- This part keeps a caster's fork from tipping at door strips, and from dropping off when the dolly is lifted.
- Datum: the flat underside of the caster's top plate, 17 mm across, on the pivot axis. The race is held against it by an 8 mm pin with a 12 mm head below.
- 24 balls of 4 mm run on the race at 16.1 mm radius, with their centres 2.36 mm below the datum.
- The fork's crown turns above those balls, with a 28 mm opening round the seat.
- The wheel's tread comes up to 10 mm below the datum, 18 mm from the axis.
- Load: about 350 N on one side of the ball ring.
- The fork's up-and-down play depends on this part's height and must not depend on how hard the pin is set.
- Greased; damp surroundings.
- Yearly need: 400,000.

The race is a shallow dish pressed from 2.5 mm S235, with a raised boss in the middle. The boss seats flat on the plate, so the pressed depth of 4.38 mm from boss to groove sets the play, and the pin only clamps. It passes through the crown's opening without touching.

The groove has a radius of 2.2 mm, 0.55 of a ball, and centres the ring. Outside it the rim rises again by about 1 mm to hold the balls in. The disc is trimmed at 38 mm. Its lowest point is 6.9 mm below the seat, which leaves about 3 mm to the tread.

There is no undercut, so one press stroke can form it. The 8.2 mm hole is pierced afterwards. Case-hardening stops the balls from denting the groove, and zinc plating guards against damp.

The part in CadQuery (millimetres):

```python
"""Lower race, as it sits in the caster. z = 0 is the top of the caster's plate; the race's seat, the datum, is at z = -7."""

import math
import cadquery as cq

CASTER_H = 92  # floor to the top of the caster's plate; here only the depth of the trimming cut


def jog(height, *radii):
    """Radial length of a step of that height in the sheet, made of two bends."""
    return math.sqrt(height * (2 * sum(radii) - height))


SHEET = 2.5
LOAD_BALL_D = 5
THRUST_BALL_D = 4
GROOVE = 0.55  # a groove's radius, in ball diameters
LOAD_R, THRUST_R = GROOVE * LOAD_BALL_D + SHEET / 2, GROOVE * THRUST_BALL_D + SHEET / 2  # of the grooves, in the middle of the sheet
BEND_R, BOSS_R = 3.25, 4.5  # of the bends beside the grooves, and round dish and boss, likewise
FLANK_H, TRACK_STEP = 1.1, 2.9  # depth of the grooves, and of the step in the crown that is a flank of both its grooves
BALL_PLAY, SWIVEL_PLAY = 0.02, 0.2  # at each ball, and more over the thrust balls, for the scatter of the pressed depths
LOAD_RING = 22  # the wheel's load stays inside this radius, standing and rolling
THRUST_RING = LOAD_RING - jog(TRACK_STEP, THRUST_R, LOAD_R)
PLATE_MID = -SHEET / 2
LOAD_Z = -SHEET - BALL_PLAY - LOAD_BALL_D / 2
CROWN_MID = 2 * LOAD_Z - PLATE_MID  # under the load balls
THRUST_Z = CROWN_MID + TRACK_STEP - SHEET / 2 - SWIVEL_PLAY - BALL_PLAY - THRUST_BALL_D / 2
RACE_MID = THRUST_Z - THRUST_BALL_D / 2 - BALL_PLAY - SHEET / 2  # under the thrust balls
DISH_H = 4.5
RACE_D = 38
PIN_HOLE = 8.2


def on_arc(center, radius, angle):
    """Point of an arc, at that angle in degrees."""
    a = math.radians(angle)
    return center[0] + radius * math.cos(a), center[1] + radius * math.sin(a)


def race_pressing():
    """The lower race before trimming: a boss that seats on the plate's dish, and the thrust balls' groove."""
    boss = PLATE_MID - DISH_H - SHEET
    depth = boss - RACE_MID
    half = SHEET / 2

    # centres of the bends, and slopes of the sheet between them
    shoulder = (THRUST_RING - jog(depth, BOSS_R, THRUST_R), boss - BOSS_R)
    groove = (THRUST_RING, RACE_MID + THRUST_R)
    rim = (THRUST_RING + jog(FLANK_H, THRUST_R, BEND_R), RACE_MID + FLANK_H - BEND_R)
    inner = math.degrees(math.acos(1 - depth / (BOSS_R + THRUST_R)))
    outer = math.degrees(math.acos(1 - FLANK_H / (THRUST_R + BEND_R)))

    return (
        cq.Workplane("XZ")
        .moveTo(0, boss + half)
        # upper side, outwards
        .lineTo(shoulder[0], boss + half)
        .threePointArc(on_arc(shoulder, BOSS_R + half, 90 - inner / 2), on_arc(shoulder, BOSS_R + half, 90 - inner))
        .threePointArc(on_arc(groove, THRUST_R - half, 270), on_arc(groove, THRUST_R - half, 270 + outer))
        .threePointArc(on_arc(rim, BEND_R + half, 90 + outer / 2), on_arc(rim, BEND_R + half, 90))
        # lower side, inwards
        .lineTo(*on_arc(rim, BEND_R - half, 90))
        .threePointArc(on_arc(rim, BEND_R - half, 90 + outer / 2), on_arc(rim, BEND_R - half, 90 + outer))
        .threePointArc(on_arc(groove, THRUST_R + half, 270), on_arc(groove, THRUST_R + half, 270 - inner))
        .threePointArc(on_arc(shoulder, BOSS_R - half, 90 - inner / 2), on_arc(shoulder, BOSS_R - half, 90))
        .lineTo(0, boss - half)
        .close()
        .revolve(360, (0, 0, 0), (0, 1, 0))
    )


# trimmed to its diameter, with the pin's hole
trim = cq.Workplane("XY").circle(RACE_D / 2).circle(PIN_HOLE / 2).extrude(-CASTER_H)

result = race_pressing().intersect(trim)
```
